- Lid over the drive of a three-jaw gripper. It keeps grease in, comes off for regreasing, and backs the plunger while the piston is fitted from the other side.
- Datum: the lid's seat in the body, a 40 mm recess 2 mm deep. Nothing may stand above the recess.
- Jaws at 30°, 150° and 270° rise through it: 9.98 mm wide, inner ends at radius 11 when closed, moving 6 mm outward.
- Below the seat, the jaws' noses pass at 0.3 mm and the plunger rises to 0.5 mm.
- Body threads: three M3 on a 31 mm circle, midway between the jaws.
- No working load; hand pressure at assembly.
- 1,500 a year, indoors.

With no working load, a flat plate is enough: 2 mm 5052-H32 sheet fills the recess flush. Laser cutting makes the outline without a die, and a mill adds the countersinks and the rim chamfer. The lid is then anodised.

The disc is 39.6 mm across, 0.2 mm clear all round. Three notches, 10.5 mm wide, start at radius 10.5. They leave 0.26 mm on each side of a jaw and 0.5 mm at its inner end when closed. When open, the inner gap grows to 6.5 mm, mostly over the jaw's nose. The notches run out through the rim, which lets the jaws travel and leaves a three-lobed plate with one screw in each lobe.

The screws are countersunk, since a raised head would stand above the recess. The 6.4 mm countersinks go 1.5 mm deep, which leaves 0.5 mm of straight hole below. The underside is flat, to keep the small gaps over the noses and the plunger.

CAD program (FreeCAD, mm):

```python
"""Top cover."""

import math
import FreeCAD as App
import Part
from FreeCAD import Vector

JAW_ANGLES = (270, 30, 150)
BOLT_ANGLES = tuple((a + 60) % 360 for a in JAW_ANGLES)  # mounting bolts and cover screws lie between the jaws
EDGE = 0.3  # broken edges and small lead-ins
COVER_D = 39.6
COVER_T = 2
NOTCH_W, NOTCH_R, NOTCH_CORNER = 10.5, 10.5, 0.5
SCREW_CIRCLE = 31
SCREW_SINK_D = 6.4
SCREW_HOLE_D = 3.4

ORIGIN = Vector(0, 0, 0)
Z_AXIS = Vector(0, 0, 1)


def polar(radius, angle, z=0):
    return Vector(radius * math.cos(math.radians(angle)), radius * math.sin(math.radians(angle)), z)


cover = Part.makeCylinder(COVER_D / 2, COVER_T)
rim = [e for e in cover.Edges if e.BoundBox.ZMin > COVER_T - 0.01]
cover = cover.makeChamfer(EDGE, rim)
cover = cover.rotated(ORIGIN, Z_AXIS, JAW_ANGLES[0])  # the seam falls in a notch

notch = Part.makeBox(COVER_D, NOTCH_W, COVER_T, Vector(NOTCH_R, -NOTCH_W / 2, 0))
corners = [
    e for e in notch.Edges
    if abs(e.CenterOfMass.x - NOTCH_R) < 0.01 and abs(e.CenterOfMass.z - COVER_T / 2) < 0.01
    and abs(e.CenterOfMass.y) > NOTCH_W / 2 - 0.01
]
notch = notch.makeFillet(NOTCH_CORNER, corners)
for a in JAW_ANGLES:
    cover = cover.cut(notch.rotated(ORIGIN, Z_AXIS, a))

sink_depth = (SCREW_SINK_D - SCREW_HOLE_D) / 2  # 90 degree countersink
for a in BOLT_ANGLES:
    hole = Part.makeCylinder(SCREW_HOLE_D / 2, COVER_T, polar(SCREW_CIRCLE / 2, a))
    sink = Part.makeCone(SCREW_HOLE_D / 2, SCREW_SINK_D / 2, sink_depth,
                         polar(SCREW_CIRCLE / 2, a, COVER_T - sink_depth))
    cover = cover.cut(hole).cut(sink)

result = cover
Part.show(result)
```
